Our walking toy steps by moving a rigid pair of feet round a circle of 15 mm radius on each side. Design that pair as one part, without letting it tilt.

It hangs on three steel pins with 2.9 mm shanks. Datum is the top pin. From there u slopes forward and down at 42° to the floor, and v backward and down, square to it. The other pins are at u = 60 mm and at v = 55 mm. Each pin leaves 3 mm between the crank's face and a collar, and your part has to run freely in that gap. The three cranks and their shafts may each be slightly out of place.

Both feet must meet the floor together, 56 mm below the datum, at least 50 mm ahead of it and 40 mm behind. A child may press 25 N through the part. Volume: 40,000 a year, for pupils to colour and assemble.

Three pins that aren't in line keep the plate parallel and carry the linkage past its dead points, so the shape only has to join them and reach the floor.

I use 2.5 mm plywood, which leaves 0.25 mm on each side in the 3 mm gap and takes colour well. Laser cutting holds the hole pattern and needs no tool.

Two legs, 12 mm wide, run along u and v with the holes on their centre lines. The holes are 3.3 mm, 0.4 mm over the pins. A closer fit could bind, since three cranks have to agree at every angle. The pins run in the bare wood; at this speed and load a bush would only add parts.

Both soles are cut on one line 56 mm below the datum. Outer corners have 3 mm radii and the inner corner 1.5 mm.

The model, in build123d:

```python
"""Leg plate."""

import math
from build123d import *

PLY = 2.5
LEG_W = 12
LEAN = 42  # the front leg's slope to the floor
APEX_H = 56  # top pin above the soles
CORNER_R = 3
CROTCH_R = 1.5
FRONT_PIVOT = 60
REAR_PIVOT = 55
SHANK_D = 2.9  # the crank pins' shanks, which the plate runs on
PIN_RUN_D = SHANK_D + 0.4  # the play also takes up the error between three pivots
SIN, COS = math.sin(math.radians(LEAN)), math.cos(math.radians(LEAN))
APEX, FRONT, REAR = (0, 0), (FRONT_PIVOT, 0), (0, REAR_PIVOT)


def plate_outline():
    """Two legs at a right angle, their soles cut along one floor line."""
    w = LEG_W / 2
    front_sole = [((APEX_H - y * COS) / SIN, y) for y in (-w, w)]
    rear_sole = [(x, (APEX_H - x * SIN) / COS) for x in (w, -w)]
    with BuildSketch() as outline:
        Polygon((-w, -w), *front_sole, (w, w), *rear_sole, align=None)
        corners = outline.vertices().sort_by_distance((w, w, 0))
        fillet(corners[1:], CORNER_R)
        fillet(outline.vertices().sort_by_distance((w, w, 0))[0], CROTCH_R)
    return outline.sketch


with BuildPart() as plate:
    with BuildSketch():
        add(plate_outline())
        with Locations(APEX, FRONT, REAR):
            Circle(PIN_RUN_D / 2, mode=Mode.SUBTRACT)
    extrude(amount=PLY)

result = plate.part
```
